A belt drive on the left cheek of a robot's shoulder needs a guard. Measured from the shoulder axis (x forward, z up) and from the arm's centre plane, the cheek's rim lies at 85 mm. Its outline wraps discs of radius 58 at 0, 0, 50 at −74, −62 and −91, −71.5, and 40 at −62, −66, with hollows of radius 40 round −95, 26 and 35 round 9, −94. M4 threads stand at x, z = −32.1, 39.6; 31.4, −40.2; −121.8, −40.7; and −67.9, −108.4. Pulleys turn on the axis and at −89, −69, and their shafts end 94 mm from the centre plane. Nothing may stand beyond 110 mm. The guard is in view, indoors, and comes off to tension the belt. 1,500 a year.

The shafts end at 94 mm. With 2.5 mm of air and a 2.5 mm wall the face comes to 99 mm, well inside the limit. The cover is a shallow ABS shell, injection moulded, that follows the rim's outline.

From the rim a skirt 2 mm high runs almost straight. Then a broad chamfer leans in by nearly 6 mm up to a softened edge, which makes the cover look thinner and draws easily.

Each M4 screw sits in a pocket 11 mm wide, open to the outside, on a seat 3.5 mm thick. The bosses round the pockets widen by 14° on each side where they run into the wall. Inside corners have radii of 2 mm between walls and 1.25 mm round the bosses, so that a knock does not start a crack there. The gate is at the lowest point of the skirt, on a small flat.

The part in CadQuery (millimetres):

```python
"""Arm 1 left cover.

The shoulder axis is at x, z = 100, 320 here (J2_AT), and y runs to the left from the arm's centre plane.
"""

import math
import cadquery as cq

J2_AT = (100, 320)
SHELL = 2.5  # moulded covers
WALL_FILLET, BOSS_FILLET, SEAT_FILLET = 2, SHELL / 2, 1  # inside corners of the covers: between walls, round screw bosses, round screw seats
GATE_LAND = (7, 1.8, 0.1)  # the flat on a cover's skirt at which its gate is cut off: width, height, and rise over the rim's edge
BOSS_FLARE = 14  # degrees a side by which those bosses widen toward the wall
DRAFT = math.tan(math.radians(1.1))
THREAD, CLEAR = 4, 4.5


def polar(r, angle, centre):
    return centre[0] + r * math.cos(math.radians(angle)), centre[1] + r * math.sin(math.radians(angle))


def unit(angle):
    """The direction at an angle in radians, as a complex number."""
    return complex(math.cos(angle), math.sin(angle))


def contour(lobes, inset=0):
    """Start, middle and end of the arc at each lobe, anticlockwise; straight lines join them."""
    circles = [(complex(u, v), r - inset) for u, v, r in lobes]
    ways = []
    for (a, ra), (b, rb) in zip(circles, circles[1:] + circles[:1]):
        ways.append((b - a) / abs(b - a) * unit(-math.asin(round((rb - ra) / abs(b - a), 12))))
    arcs = []
    for k, (centre, r) in enumerate(circles):
        change = ways[k] / ways[k - 1]
        turn = math.atan2(change.imag, change.real) % math.copysign(math.tau, r)
        ends = [centre - 1j * r * ways[k - 1] * unit(turn * share) for share in (0, 0.5, 1)]
        arcs.append([(p.real, p.imag) for p in ends])
    return arcs


def section(lobes, level, inset=0):
    """The outline of the lobes at y = level."""
    arcs = contour(lobes, inset)
    outline = cq.Workplane("XZ", origin=(0, level, 0)).moveTo(*arcs[0][0])
    for k, (_, middle, end) in enumerate(arcs):
        outline = outline.threePointArc(middle, end)
        if k < len(arcs) - 1:
            outline = outline.lineTo(*arcs[k + 1][0])
    return outline.close().val()


def lofted(lobes, rows):
    """Lofts the lobes through rows of (level, inset)."""
    return cq.Workplane(obj=cq.Solid.makeLoft([section(lobes, level, inset) for level, inset in rows], True))


RIM, COVER_FACE = 85, 99  # half widths of arms 1 and 2, over the castings and over the covers
LOWER_LOBE = (9, 248.5)
# Circles (x, z, radius), anticlockwise, that the outline wraps like a belt; a negative radius is a waist.
CHEEK = [(*J2_AT, 58), (5, 346, -40), (26, 258, 50), (*LOWER_LOBE, 50), (38, 254, 40), (109, 226, -35)]
CHEEK_SCREWS = [(*polar(r, a, centre), a) for r, a, centre in ((51, 129, J2_AT), (51, 308, J2_AT), (43.5, 135, LOWER_LOBE), (43.5, 302, LOWER_LOBE))]


def screw_pocket(screw, d, floor, top, flare=0):
    """A pocket round a cover's screw (u, v, angle), open toward angle and widening toward the top."""
    (u, v, angle), length = screw, 25
    plan = [(u, v, d / 2), (*polar(length, angle, (u, v)), d / 2 + length * math.sin(math.radians(flare)))]
    return lofted(plan, [(floor, 0), (top, -2 * DRAFT * (top - floor))])


def creases(room):
    """The edges at which the faces of a cover's room meet at an angle, but for those of its open side."""
    body = room.val()

    def is_crease(edge):
        middle = edge.positionAt(0.5)
        if middle.y < RIM - SHELL + 0.01:
            return False
        normals = [face.normalAt(middle) for face in edge.ancestors(body, "Face").Faces()]
        return len(normals) > 1 and normals[0].getAngle(normals[1]) > math.radians(10)

    return room.newObject([edge for edge in room.edges().vals() if is_crease(edge)])


SIDE_SEAT = 3.5
CHEEK_GATE = polar(49.6, 270, LOWER_LOBE)


def side_rows(wall):
    """A side cover from its rim to its face: a short skirt, a broad chamfer and, on the outside, a soft edge."""
    edge = [(COVER_FACE - wall, 8.6)] if wall else [(COVER_FACE - 1.5, 6.3), (COVER_FACE - 0.4, 7.5), (COVER_FACE, 9.3)]
    return [(RIM - wall, 0.4 + 0.9 * wall), (RIM + 2, 0.6 + wall), *edge]


def cover_room(d):
    """The hollow of the cover, less the bosses round its screws."""
    room = creases(lofted(CHEEK, side_rows(SHELL))).fillet(WALL_FILLET)
    for screw in CHEEK_SCREWS:
        room = room.cut(screw_pocket(screw, d, RIM - 3, COVER_FACE + 1, flare=BOSS_FLARE))
    return creases(room).fillet(BOSS_FILLET)


def make_arm1_left_cover():
    """A moulded cover with a sunk seat for each screw."""
    pocket = 3 * THREAD - 1
    cover = lofted(CHEEK, side_rows(0)).cut(cover_room(pocket + 2 * SHELL - 1))
    for screw in CHEEK_SCREWS:
        seat = screw_pocket(screw, pocket, RIM + SIDE_SEAT, COVER_FACE + 1)
        cover = cover.cut(seat.faces("<Y").edges().fillet(SEAT_FILLET))
    holes = (
        cq.Workplane("XZ", origin=(0, RIM, 0))
        .pushPoints([screw[:2] for screw in CHEEK_SCREWS])
        .circle(CLEAR / 2)
        .extrude(RIM - COVER_FACE)
    )
    # The flat for the gate, which looks down
    width, height, rise = GATE_LAND
    land = cq.Workplane("XY", origin=(CHEEK_GATE[0], RIM, CHEEK_GATE[1] - rise)).box(
        width, height, height + rise, centered=(True, False, False)
    )
    return cover.cut(holes).union(land)


result = make_arm1_left_cover()
```
